The series coil of a 13.56 MHz matching box has to give about 1.4 µH inside its aluminium case and carry 32 A rms in fan-blown air, without water. One end is screwed with M6 to a flat strap; the other, at up to 5 kV peak, is screwed with M6 to a copper plate that faces the same way, 116 mm farther along the case, 92 mm to the side and 44.1 mm higher, and a plastic comb on the floor steadies the middle turns. Measured from the first screw, the earthed cover is 65.5 mm above and the floor 33.5 mm below, an 8 mm feed rod runs lengthwise 23 mm to the side and 43.5 mm up, and 55 mm capacitors lie on the screw's own axis and 126 mm to the side, 9 mm up; allow at least 1.25 mm of air per kV, and 300 coils a year.

Inductance, heat and air gaps set this coil. It is wound from 8 x 1.5 mm copper tube and plated with 10 µm of silver. RF current stays in the outer 0.02 mm, so a tube carries it as well as a bar.

- **Turns:** 11.2 on a 25 mm mean radius over 116 mm. The solenoid formula, with current on the inner face, gives 1.6 µH in free air. I estimate 1.4 µH between the walls, to be measured.
- **Tube:** spread evenly, the current would meet 0.07 ohm in 1.87 m and lose 72 W. But it crowds onto the inner face, which by Medhurst's table multiplies the loss by about 2.5 at this pitch, to 180 W. At 60 W/m²K, my guess for the fan's air, the tube's 0.047 m² then runs 64 K hotter than the air, which copper, silver and the comb's PEI stand; this is to be measured at 32 A. A 5 mm tube at the same pitch would lose about 195 W, from five eighths of the surface.
- **Gaps:** 9.3 mm to the feed rod and 11.5 mm to the cover, where 5 kV needs 6.3 mm.
- **Ends:** pressed to 3 mm flats, flush with one side of the tube, and pierced 6.5 mm for the screws. No soldered lug can work loose.
- **Drains:** 2 mm holes near both ends let plating liquid out.

The model, in build123d:

```python
"""Coil.

The origin is on its axis, at the first screw's end: z runs along the case, x points down and y to the side, toward the plate.
The first screw is at x = 25, y = -61, and the strap's face at z = 4.
"""

import math
from build123d import *

CLEAR = {3: 3.4, 4: 4.5, 6: 6.5}
LOAD = (-68, 35)
CAP_L = 115
STRAP_T = 1
COIL_Y, COIL_R, TUBE_D, TUBE_WALL, COIL_TURNS, COIL_EXIT = -7, 25, 8, 1.5, 11, 75
LUG_L, LUG_HOLE, LUG_T, HOT_LEAD = 16, 7.5, 2 * TUBE_WALL, 34
DRAIN_D, DRAIN_AT = 2, 23  # rinse water and air are pumped through these after each plating bath
COLD_LEAD = COIL_Y - LOAD[0] + LUG_HOLE
COIL_RISE = CAP_L + STRAP_T
COIL_PITCH = COIL_RISE / (COIL_TURNS + COIL_EXIT / 360)
X, Y, Z = Vector(1, 0, 0), Vector(0, 1, 0), Vector(0, 0, 1)
UP = (Align.CENTER, Align.CENTER, Align.MIN)


def at(point, axis):
    """A place whose z lies along axis, and whose x points to +z if it can."""
    return Location(Plane(point, x_dir=X if abs(axis.Z) > 0.9 else Z, z_dir=axis))


def coil_lead(length):
    """A straight end along z, pressed flat toward +y and pierced."""
    wide, round_to = math.pi * (TUBE_D - TUBE_WALL) / 2 + TUBE_WALL, length - LUG_L - 1.2 * TUBE_D
    side = (TUBE_D - LUG_T) / 2
    with BuildPart() as lead:
        for wall, mode in ((0, Mode.ADD), (TUBE_WALL, Mode.SUBTRACT)):
            Cylinder(TUBE_D / 2 - wall, round_to, align=UP, mode=mode)
            with BuildSketch(Plane.XY.offset(round_to)):
                SlotOverall(TUBE_D - 2 * wall + 0.1, TUBE_D - 2 * wall + 0.05)
            with BuildSketch(Plane((0, side, length - LUG_L))):
                SlotOverall(wide - 2 * wall, max(LUG_T - 2 * wall, 0.1))
            loft(mode=mode)
        with BuildSketch(Plane((0, side, length - LUG_L))):
            SlotOverall(wide, LUG_T)
        extrude(amount=LUG_L)
        with Locations(at((0, 0, length - LUG_HOLE), Y)):
            Hole(CLEAR[6] / 2)
        with Locations(at((0, 0, length - DRAIN_AT), Y)):
            Hole(DRAIN_D / 2)
    return lead.part


with BuildPart() as coil:
    with BuildSketch(Plane.XZ):
        with Locations((COIL_R, 0)):
            Circle(TUBE_D / 2)
            Circle(TUBE_D / 2 - TUBE_WALL, mode=Mode.SUBTRACT)
    sweep(path=Edge.make_helix(COIL_PITCH, COIL_RISE, COIL_R), is_frenet=True)
    add(Plane((COIL_R, 0, 0), x_dir=X, z_dir=-Y) * coil_lead(COLD_LEAD))
    add(Rot(0, 0, COIL_EXIT) * (Plane((COIL_R, 0, COIL_RISE), x_dir=-X, z_dir=Y) * coil_lead(HOT_LEAD)))

result = coil.part
```
